The wheel of a stunt car is closed from behind by this piece, which holds a hollow soft tyre on the outer rim without glue. z runs outward from the tyre's middle plane.

Neighbours:
- Tyre: two beads, each 2.6 mm wide with a free bore of 74.9 mm, to be stretched about 2% on their seats. The outer bead lies against the outer rim's flange at z = 16, the inner one belongs at z = -16. Inside, the tyre is free up to 86 mm across.
- Outer rim: its ring ends at z = 6.5, 72.8 mm inside and 76.4 mm outside. Driving keys on it reach 79.6 mm across and end at z = 13.9.
- Its hub is 19.6 mm across at z = 6.5 and narrows inboard.
- Six bosses end at z = 6.5 on a radius of 17.3 mm, 60° apart: three for 2.2 mm tapping screws, three with pegs up to 2.4 mm thick.

A flat landing puts 380 N on the wheel. It shows from behind, in red. 400,000 a year.

Both beads have to be held by one piece that goes in last. A sleeve slides over the outer rim's ring and stops at z = 13.7. That leaves 2.3 mm for the 2.6 mm outer bead, a pinch of 0.3 mm, and stays 0.2 mm clear of the keys.

The inner bead drops into a groove, also 2.3 mm wide, between a rib and the rear flange. Its seat is 76.6 mm across, 2% over the bead's bore. The rib is 80.4 mm across and ramped on its outboard side, so the bead stretches 7% and slides over it.

A 2 mm disc with six spokes carries the barrel. Its middle hole centres on the hub, and six 2.5 mm holes take screws and pegs.

Red ABS is moulded in colour. The barrel is 1.3 mm thick at the bead seat. The groove is an undercut, so two slides form the outside.

The part in build123d (millimetres):

```python
"""Inner rim. Its sleeve slides over the rim and pinches the outer bead; the inner bead lies in a groove between rib and flange."""

import math
from build123d import *

WALL = 2
DRAFT = 0.6  # degrees, where a call gives no draft of its own; here each one does
SMALL_CLEAR = 2.5
RIM_R, RING_R, SEAT_R, RIM_FACE = 41, 36.3, 38.3, 18
FLANGE_Z = RIM_FACE - WALL
RIM_SPLIT = 6.5  # where the rim and the inner rim meet
DISC_R = 27.5
HUB_BORE = 16
BLADES = 6
RIM_BOSS_AT = (6.6, 16)
SPOKE = [(1.9, 26), (7.6, 26), (4.6, 37), (1.2, 37)]  # one behind each of the outer rim's six blades
BEAD_W = 2.6
BEAD_PINCH = 0.3
BARREL_WALL, BEAD_RIB_R, SLEEVE_R, SLEEVE_PLAY = 1.3, 40.2, 40, 0.3


def polar(radius, angle, about=(0, 0)):
    return about[0] + radius * math.cos(math.radians(angle)), about[1] + radius * math.sin(math.radians(angle))


def lean(height, draft=DRAFT):
    return abs(height) * math.tan(math.radians(draft))


def outline(points, radius=0):
    with BuildSketch() as sketch:
        turning = sum(a[0] * b[1] - a[1] * b[0] for a, b in zip(points, points[1:] + points[:1]))
        Polygon(*(points if turning > 0 else points[::-1]), align=None)
        if radius:
            fillet(sketch.vertices(), radius)
    return sketch.sketch


def drafted(sketch, z0, z1, draft=DRAFT, mode=Mode.ADD):
    """Extrudes the sketch from z0 up or down to z1, drawn in by the draft."""
    solid = extrude(sketch, amount=abs(z1 - z0), dir=(0, 0, 1), taper=draft, mode=Mode.PRIVATE)
    add((solid if z1 > z0 else solid.mirror(Plane.XY)).moved(Pos(0, 0, z0)), mode=mode)


def post(at, diameter, root, tip, draft=DRAFT, mode=Mode.ADD):
    """A boss, or a cored hole, along z: it has the diameter at its tip and is wider at its root."""
    plane = Plane((*at, root), z_dir=(0, 0, tip - root))
    if draft:
        add(Solid.make_cone(diameter / 2 + lean(tip - root, draft), diameter / 2, abs(tip - root), plane), mode=mode)
    else:
        add(Solid.make_cylinder(diameter / 2, abs(tip - root), plane), mode=mode)


def hole(at, diameter, z0, z1):
    post(at, diameter, z0, z1, 0, Mode.SUBTRACT)


def turned(points, mode=Mode.ADD, arc=360):
    """Revolves a profile of (radius, z) about z."""
    revolve(Plane.XZ * outline(points), Axis.Z, arc, mode=mode)


def rim_bosses(first):
    """The places of three of the outer rim's six bosses: those for screws from 0, those with pegs from 1."""
    radius, angle = math.hypot(*RIM_BOSS_AT), math.degrees(math.atan2(RIM_BOSS_AT[1], RIM_BOSS_AT[0]))
    return [polar(radius, angle + 360 * k / BLADES) for k in range(first, BLADES, 2)]


back, pinch, bore = RIM_SPLIT - WALL, FLANGE_Z - BEAD_W + BEAD_PINCH, SEAT_R - BARREL_WALL
sleeve = [(SEAT_R + SLEEVE_PLAY, RIM_SPLIT), (SEAT_R + SLEEVE_PLAY + 0.1, pinch), (SLEEVE_R - 0.3, pinch), (SLEEVE_R, pinch - 0.6), (SLEEVE_R, RIM_SPLIT - 0.5), (SEAT_R, back - 0.5)]
rib = [(SEAT_R, 2.2 - pinch), (BEAD_RIB_R, 0.9 - pinch), (BEAD_RIB_R, 0.1 - pinch), (SEAT_R, -pinch)]
with BuildPart() as rim:
    turned([(RING_R - 0.1, back), (RING_R, RIM_SPLIT), *sleeve, *rib, (SEAT_R, -FLANGE_Z), (RIM_R, -FLANGE_Z - 0.1),
            (RIM_R - 0.05, 0.5 - RIM_FACE), (RIM_R - 0.5, -RIM_FACE), (bore, -RIM_FACE), (bore - 0.25, back - 1)])
    post((0, 0), 2 * DISC_R, back, RIM_SPLIT, 2)
    with PolarLocations(0, BLADES):
        drafted(outline(SPOKE), back, RIM_SPLIT, 2)
    post((0, 0), HUB_BORE + 3.8, RIM_SPLIT, back, 5, Mode.SUBTRACT)  # centred by the hub
    for at in rim_bosses(0) + rim_bosses(1):
        hole(at, SMALL_CLEAR, back, RIM_SPLIT)

result = rim.part
```
